- One of four landing legs of a 600 g camera quadcopter.
- Datum: floor under the craft's centre; x runs outward along the arm, z up.
- It meets a flat pad under the arm, 32 x 16 mm, centred at x = 73, z = 107. Bosses there take 2 x 8 tapping screws at x = 64 and 82, driven from below. Between them, at x = 73, is an open screw well about 5 across.
- The foot should stand near x = 142, for a stance of about 200 mm square.
- A landing at 2 m/s puts about 80 N upward on the foot.
- The owner changes a broken leg with a small screwdriver.
- Grass, paving and 0 to 35 °C. 400,000 a year.

A leg that gives way a little loads its screws less than a stiff one, so I choose polypropylene, which bends far without cracking. It must be an impact copolymer, as the plain grade turns brittle near 0 °C. It is injection moulded, parted in its middle plane.

The leg sweeps from a head 30 x 16 mm out to a foot about 22 x 29. The foot's force acts some 55 mm outside the head, so the inner screw, 23.5 from the head's outer edge, pulls with about 80 x 55 / 23.5 = 190 N. For that load both screws run in 6.6 tubes, joined by a rib. This joint needs a landing test.

A 4.3 peg enters the well between the screws and places the leg by hand. A long recess with a middle rib cores the outer face, and the head and foot are hollow, which keeps the walls even and the leg light. Slides form these hollows. The middle rib is up to 17 deep, and with parallel sides it would scuff as its slide draws. So it has 0.5° of draft a side: it is 1.4 thick at its edge and about 1.7 at its deepest root.

The model, in CadQuery:

```python
"""Leg."""

import math
import cadquery as cq

CLEAR = 2.2
WELL = 4.4
WELL_TUBE = 6.6
PAD_AT = 73
LEG_SCREW = 9
LEG = [(9, 132.5, 144, 6), (24, 126.5, 139.5, 6), (43, 118.5, 131.5, 6.3), (57, 109.5, 124, 6.7), (69, 99, 117, 7.1), (76, 88.5, 112, 7.4),
       (82, 76, 107.5, 7.6), (89, 65.5, 102, 7.8), (98, 60, 95, 8), (107, 57.5, 87.5, 8)]
FOOT, FOOT_RIM = (131, 153.5, 14.5), 2
GROOVE_ENDS, GROOVE_BEAD = ((18, 3.3), (99, 4.9)), 0.5
LEG_CORE = [(84, 77, 82, 4), (86, 74, 83.2, 4.9), (90, 68, 84.3, 5.5), (98, 62.5, 85, 5.9), (107, 59.6, 85.3, 6.1)]
GROOVE_FLOOR = [(8, 136), (24, 129), (43, 121), (57, 112.5), (69, 102.5), (78, 91), (88, 88), (106, 87)]


def tan(degrees):
    return math.tan(math.radians(degrees))


def pin(at, z0, z1, d):
    return cq.Solid.makeCylinder(d / 2, abs(z1 - z0), cq.Vector(*at, min(z0, z1)))


def post(at, root, tip, d, draft=0.6):
    """A boss or core pin along z, d across at its tip and wider toward its root."""
    return cq.Solid.makeCone(d / 2 + abs(tip - root) * tan(draft), d / 2, abs(tip - root), cq.Vector(*at, root), cq.Vector(0, 0, tip - root))


def rib(a, b, root, tip, thick=0.9, draft=0.6):
    """A drafted wall from a to b."""
    run = cq.Vector(*b) - cq.Vector(*a)
    side, foot = cq.Vector(-run.y, run.x).normalized(), thick / 2 + abs(tip - root) * tan(draft)
    corners = [cq.Vector(*a, z) + side * w for w, z in ((-foot, root), (foot, root), (thick / 2, tip), (-thick / 2, tip))]
    return cq.Solid.extrudeLinear(cq.Face.makeFromWires(cq.Wire.makePolygon(corners, close=True)), run)


def egg(ends, inset=0.0, z=0.0):
    """Two arcs (x, radius) and their tangents."""
    (x0, r0), (x1, r1) = [(x, r - inset) for x, r in ends]
    cos = (r0 - r1) / (x1 - x0)
    a, b, c, d = [cq.Vector(x + r * cos, side * r * math.sqrt(1 - cos * cos), z) for x, r, side in ((x0, r0, 1), (x0, r0, -1), (x1, r1, -1), (x1, r1, 1))]
    return cq.Wire.assembleEdges([
        cq.Edge.makeThreePointArc(a, cq.Vector(x0 - r0, 0, z), b), cq.Edge.makeLine(b, c),
        cq.Edge.makeThreePointArc(c, cq.Vector(x1 + r1, 0, z), d), cq.Edge.makeLine(d, a)])


def between(rows, knots, u):
    """The row at u on a smooth curve through the given rows."""
    def slope(k):
        pairs = [(j, knots[j + 1] - knots[j]) for j in (k - 1, k) if 0 <= j < len(rows) - 1]
        return [sum((rows[j + 1][i] - rows[j][i]) / h ** 2 for j, h in pairs) / sum(1 / h for _, h in pairs) for i in range(len(rows[0]))]
    k = min(max(sum(knot <= u for knot in knots) - 1, 0), len(rows) - 2)
    h = knots[k + 1] - knots[k]
    t = (u - knots[k]) / h
    return [(1 + 2 * t) * (1 - t) ** 2 * a + t * (1 - t) ** 2 * h * p + t * t * (3 - 2 * t) * b + t * t * (t - 1) * h * q
            for a, b, p, q in zip(rows[k], rows[k + 1], slope(k), slope(k + 1))]


def steps(first, last, count):
    return [first + (last - first) * k / count for k in range(count + 1)]


def resampled(rows, count):
    knots = [r[0] for r in rows]
    return [between(rows, knots, u) for u in steps(knots[0], knots[-1], count)]


def well(at, mouth, seat):
    """A screw's well, and the hole through its floor."""
    inward = math.copysign(1, seat - mouth)
    return [post(at, mouth, seat, WELL), pin(at, seat - inward, seat + 4 * inward, CLEAR)]


def loft(sections, ruled=False):
    return cq.Workplane(obj=cq.Solid.makeLoft(sections, ruled))


def leg_section(z, x0, x1, half, full=0.1):
    """A full oval across the leg, which leans in from its middle plane."""
    shape = [(0, 0), (0.012, 0.95), (full, 1.12), (1 - full, 1.12), (0.988, 0.95), (1, 0)]
    return cq.Wire.assembleEdges([cq.Edge.makeBezier([cq.Vector(x0 + (x1 - x0) * u, way * half * v, z) for u, v in shape]) for way in (1, -1)])


def leg_groove(grow=0.0):
    """The long recess in the leg's outer face."""
    depth = 70
    inward = cq.Plane(origin=(150, 0, 0), xDir=(0, 0, 1), normal=(-1, 0, 0)).location
    outline = cq.Solid.makeLoft([egg(GROOVE_ENDS, -grow), egg(GROOVE_ENDS, depth * tan(0.6) - grow, depth)], True).moved(inward)
    side = (
        cq.Workplane("XZ", origin=(0, -10, 0))
        .spline([(x - grow * 1.5, z) for z, x in GROOVE_FLOOR])
        .lineTo(160, GROOVE_FLOOR[-1][0])
        .lineTo(160, GROOVE_FLOOR[0][0])
        .close()
        .extrude(-20)
    )
    return cq.Workplane(obj=outline).intersect(side)


def leg_pocket():
    """The coring of the leg's head, from above."""
    return loft([leg_section(*r) for r in LEG_CORE], ruled=True)


def foot_hollow():
    ankle, x0, x1, half = LEG[0]
    return loft([leg_section(0, FOOT[0] + 2, FOOT[1] - 2.5, FOOT[2] - 2.5, 0.3), leg_section(ankle, x0 + 2.2, x1 - 2.8, half - 2.2),
                 leg_section(ankle + 3.5, x0 + 2.4, x1 - 3.6, half - 2.4)], ruled=True)


top = LEG[-1][0]
screws = [(PAD_AT + way * LEG_SCREW, 0) for way in (-1, 1)]

pocket = leg_pocket().cut(
    cq.Workplane().add([*(post(at, 80, top, WELL_TUBE) for at in screws), rib(*screws, 80, top, 1.4), post((PAD_AT, 0), 80, top, WELL + 0.1)])
)

rib_plan = [(-2.2, -0.7), (-2.2, 0.7), (-22.2, 0.7 + 20 * tan(0.5)), (-22.2, -0.7 - 20 * tan(0.5))]  # from the leg's outer edge; wider toward the root, so that the slide draws
groove = leg_groove().cut(
    loft([cq.Wire.makePolygon([cq.Vector(x1 + x, y, z) for x, y in rib_plan], close=True) for z, _, x1, _ in resampled(LEG, 16)])
)  # a rib runs down the middle of the recess

shank = loft([leg_section(*r) for r in resampled(LEG, 16)])
leg = (
    shank
    .union(shank.translate((GROOVE_BEAD, 0, 0)).intersect(leg_groove(1)))  # a bead runs round the recess
    .union(loft([leg_section(0, *FOOT, 0.3), leg_section(FOOT_RIM, *FOOT, 0.3), leg_section(*LEG[0])], ruled=True))
    .cut(pocket)
    .cut(groove)
    .cut(foot_hollow())
    .union(cq.Workplane(obj=post((PAD_AT, 0), top, top + 3, WELL - 0.1)))  # peg
    .cut(cq.Workplane().add([s for at in screws for s in well(at, 70, top - 2)]))
)

result = leg
```
